Please design the turning front of a robot joint, to which the next link is bolted. All depths are from its front face.

- Link: six M3 screws, 25 mm circle, 30° and every 60°; it is driven by three hardened 4 mm pins on a 20 mm circle at 0°, 120° and 240°, which stand 2.6 proud.
- The same pins carry planet gears behind the flange, with thrust washers at 10.4.
- Planet carrier: bears on the flange at 10.4, fills the rear bearing's bore from there to 11.7 and holds the inner rings from behind, with M3 threads on a 25 mm circle at 60°, 180° and 300°.
- Two bearings of 30 mm bore, 3.7 to 11.7.
- Sun shaft's bearing: 10 mm outside, 3 to 7, pressed forward with 8 N.
- Fixed retainer: 34 mm bore, ending 0.5 deep.

Loads: 22 N m peak, 733 N a pin, 900 N radial or 225 N axial on the face. 1,500 a year, -20 to 80 °C.

Sun and output must share one axis, so both bearing seats are turned in one chucking: 30.01 mm outside and 9.99 mm inside, each a light press. All holes then follow in one set-up, which keeps the pins true to each other. The material is 6061-T6.

The pins are pressed into 3.985 mm holes through the full 10.4 mm. The link pushes on a pin 1.3 mm in front of the face and the planet 15.45 mm behind it, so the pin also tilts in its hole. Even if the flange took this whole couple, 733 N x 16.75 mm = 12.3 N m, the pressure at the ends of the hole would be 6 x 12,280 / (4 x 10.4²) = 170 MPa, below the 240 MPa that 6061-T6 bears at least before it yields.

A 32 mm shoulder meets the bearing's inner ring and stays off its seal. In front of it the flange widens to 33.5 mm, 0.25 mm short of the retainer.

The link's threads are blind, 5.5 mm deep. Three M3 screws to the carrier sit between them in 3.1 mm counterbores, so their heads lie below the face. A 9 mm centre bore leaves a shoulder for the small bearing, and lets a guide pin through when the sun is fitted.

The part in build123d (millimetres):

```python
"""Output flange. Its front face lies at z = 33.5 and looks to +Z; depths from that face run towards -Z."""

from math import cos, radians, sin, tan
from build123d import *

EDGE = 0.3  # edge break and lead-in
MOUTH = 0.2  # countersink at tapped holes
BEARING_GRIP = 0.01  # k5 journals and N7 seats
PITCH = {2: 0.4, 2.5: 0.45, 3: 0.5}  # ISO metric coarse
DRILL_POINT = 140
PLANETS, PIN_CIRCLE = 3, 20
RING_FRONT = 21.8
PLANET_PLAY = 0.1
SHIM_T = 0.3
WASHER_T = 1.5
PIN_D = 4
PIN_SEAT_D = 3.985
OUTPUT_BEARING, OUTPUT_BEARINGS = (30, 37, 4), 2  # 6706, side by side: no larger ring fits inside the retainer's screws
SUN_BEARING = (4, 10, 4)  # MR104
NEEDLE_CAGE = (4, 7, 7)  # K4x7x7
FLANGE_D, FLANGE_FRONT = 33.5, 33.5
FLANGE_CIRCLE, FLANGE_HOLES, FLANGE_THREAD = 25, 6, 3  # output face: six M3 on a 25 circle
FLANGE_HOLE_AT, CARRIER_SCREW_AT = 30, 60
FLANGE_TAPPED, FLANGE_RELIEF_D = 5.5, 12
FLANGE_BORE, RECESS_D, RECESS_DEPTH = 9, 12.5, 0.4
CARRIER_SINK_D, CARRIER_SINK = 5.8, 3.1
CARRIER_HOLE_D = 3.2
CARRIER_D = 32
CARRIER_FLOOR = 14.2
OUTPUT_SHOULDER = RING_FRONT + OUTPUT_BEARINGS * OUTPUT_BEARING[2]
PLANET_FACE = NEEDLE_CAGE[2]
FLANGE_REAR = CARRIER_FLOOR + SHIM_T + PLANET_FACE + PLANET_PLAY + WASHER_T
SUN_TIP = FLANGE_FRONT - 3
SUN_FRONT = SUN_TIP - SUN_BEARING[2]
FLANGE_SECTION = [
    (FLANGE_BORE, FLANGE_FRONT - RECESS_DEPTH, EDGE), (FLANGE_BORE, SUN_TIP), (SUN_BEARING[1] - BEARING_GRIP, SUN_TIP),
    (SUN_BEARING[1] - BEARING_GRIP, SUN_FRONT), (FLANGE_RELIEF_D, SUN_FRONT - 1),
    (FLANGE_RELIEF_D, FLANGE_REAR, EDGE), (OUTPUT_BEARING[0] + BEARING_GRIP, FLANGE_REAR, EDGE),
    (OUTPUT_BEARING[0] + BEARING_GRIP, OUTPUT_SHOULDER), (CARRIER_D, OUTPUT_SHOULDER), (FLANGE_D, OUTPUT_SHOULDER + EDGE),
    (FLANGE_D, FLANGE_FRONT, EDGE), (RECESS_D + 2 * EDGE, FLANGE_FRONT), (RECESS_D - 2 * EDGE, FLANGE_FRONT - RECESS_DEPTH)]


def polar(radius, angle):
    return radius * cos(radians(angle)), radius * sin(radians(angle))


def on_circle(diameter, count, start=0):
    return [polar(diameter / 2, start + k * 360 / count) for k in range(count)]


PIN_SPOTS = on_circle(PIN_CIRCLE, PLANETS)
FLANGE_SPOTS = on_circle(FLANGE_CIRCLE, FLANGE_HOLES, FLANGE_HOLE_AT)
CARRIER_SPOTS = on_circle(FLANGE_CIRCLE, PLANETS, CARRIER_SCREW_AT)


def at_height(spots, z):
    return [(x, y, z) for x, y in spots]


def chamfered(section):
    """The corners of a turned section as (radius, height), with its chamfers cut."""
    corners, points = [Vector(row[0] / 2, row[1]) for row in section], []
    for k, row in enumerate(section):
        neighbours = corners[k - 1], corners[(k + 1) % len(corners)]
        points += [corners[k] + (n - corners[k]).normalized() * row[2] for n in neighbours] if len(row) > 2 else [corners[k]]
    return [(p.X, p.Y) for p in points]


def half_section(section):
    with BuildSketch(Plane.XZ) as sketch:
        with BuildLine():
            Polyline(chamfered(section), close=True)
        make_face()
    return sketch.sketch


def point_length(d):
    return d / 2 / tan(radians(DRILL_POINT / 2))


def drilled_depth(thread, tapped):
    """To the drill's tip, under a blind thread."""
    return tapped + 1.6 * PITCH[thread] + point_length(thread - PITCH[thread])


def blind_hole(d, depth, core, tip):
    """The room of a tapped or reamed blind hole with the drilled hole under it, from z = 0 down."""
    with BuildPart() as room:
        revolve(half_section([(0, 0), (d, 0), (d, -depth), (core, -depth), (core, point_length(core) - tip), (0, -tip)]), Axis.Z)
    return room.part


def blind_thread(thread, tapped):
    return blind_hole(thread, tapped, thread - PITCH[thread], drilled_depth(thread, tapped))


thread = blind_thread(FLANGE_THREAD, FLANGE_TAPPED)
with BuildPart() as part:
    revolve(half_section(FLANGE_SECTION), Axis.Z)
    with Locations(at_height(PIN_SPOTS, FLANGE_FRONT)):
        CounterSinkHole(PIN_SEAT_D / 2, PIN_D / 2 + EDGE, counter_sink_angle=90)
    with Locations(at_height(CARRIER_SPOTS, FLANGE_FRONT)):
        CounterBoreHole(CARRIER_HOLE_D / 2, CARRIER_SINK_D / 2, CARRIER_SINK)
    with Locations(at_height(FLANGE_SPOTS, FLANGE_FRONT)):
        add(thread, mode=Mode.SUBTRACT)
        CounterSinkHole(FLANGE_THREAD / 2, FLANGE_THREAD / 2 + MOUTH, FLANGE_TAPPED, 90)

result = part.part
```
